When the manipulator is put up or taken down, a lifter's 20 mm steel post enters it from below by 15 mm, and the shoulder of the post may carry the whole 25 kg. The aluminium keel above is 42 mm wide, with a flat underside 35 mm long and 24 mm of depth to spare above it. The post is steered from a distance and often scrapes the rim before it finds its way in. Five machines a year need one each, and borated water runs over it.

Bare aluminium would be scored by the post, so the keel gets a harder insert of stainless 303, which also stands the borated water.

The bore is 21 mm, 1 mm wider than the post, with a chamfered mouth. It runs through the full 18 mm, 3 mm more than the post enters. Round it is a 24 mm boss, 15 mm of which goes into the keel and takes the side loads.

The weight, 245 N, goes from the post's shoulder into a 3 mm flange and straight up into the keel, so the screws carry hardly anything. The flange is 30 x 40 mm and lies in a recess 3 mm deep in the keel, flush with the underside; with the boss it takes up 18 of the 24 mm of depth. Four M3 screws, 20 by 30 mm apart, are countersunk so that the post's shoulder meets a flat face.

Boss and rectangular flange are milled from one piece: boss and bore from above, then the flange's face and countersinks.

CAD program (FreeCAD, mm):

```python
"""Lifter socket, placed as in the machine: Z points up, the keel's underside is at z = -182 and the bore's axis at x = 134.5, y = 0."""

import FreeCAD as App
import Part
from FreeCAD import Vector

CLEARANCE = {2: 2.4, 2.5: 2.9, 3: 3.4, 4: 4.5, 5: 5.5, 6: 6.6}
LEAD_IN = 0.5
KEEL_BOTTOM = -182
SOCKET_X, SOCKET_FLANGE, SOCKET_BORE, SOCKET_DEPTH = 134.5, (30, 40, 3), 21, 18


def grid(dx, dy, centre=(0, 0)):
    return [(centre[0] + i * dx / 2, centre[1] + j * dy / 2) for i in (-1, 1) for j in (-1, 1)]


def plate(w, h, thickness, r, at):
    box = Part.makeBox(w, h, thickness, Vector(at[0] - w / 2, at[1] - h / 2, at[2]))
    return box.makeFillet(r, [e for e in box.Edges if e.BoundBox.ZLength > thickness / 2])


def hole(places, *wall):
    """Holes whose wall runs through (diameter, depth) from each seat."""
    tools = []
    for x, y, z in places:
        for (d0, z0), (d1, z1) in zip(wall, wall[1:]):
            base = Vector(x, y, z + z0)
            if d0 == d1:
                tools.append(Part.makeCylinder(d0 / 2, z1 - z0, base))
            else:
                tools.append(Part.makeCone(d0 / 2, d1 / 2, z1 - z0, base))
    return tools


def bore(places, d, depth):
    return hole(places, (d + 2 * LEAD_IN, 0), (d, LEAD_IN), (d, depth))


def clear(places, size, grip):
    """Clearance holes, with their countersinks."""
    d, head = CLEARANCE[size], 2.24 * size
    return hole(places, (head, 0), (d, (head - d) / 2), (d, grip + 0.5))


low, flange = KEEL_BOTTOM, KEEL_BOTTOM + SOCKET_FLANGE[2]
socket_bolts = [(x, y, low) for x, y in grid(20, 30, (SOCKET_X, 0))]

p = plate(*SOCKET_FLANGE, 4, (SOCKET_X, 0, low))
p = p.fuse(Part.makeCylinder((SOCKET_BORE + 3) / 2, low + SOCKET_DEPTH - flange, Vector(SOCKET_X, 0, flange)))
for tool in bore([(SOCKET_X, 0, low)], SOCKET_BORE, SOCKET_DEPTH) + clear(socket_bolts, 3, SOCKET_FLANGE[2]):
    p = p.cut(tool)

result = p.removeSplitter()
Part.show(result)
```
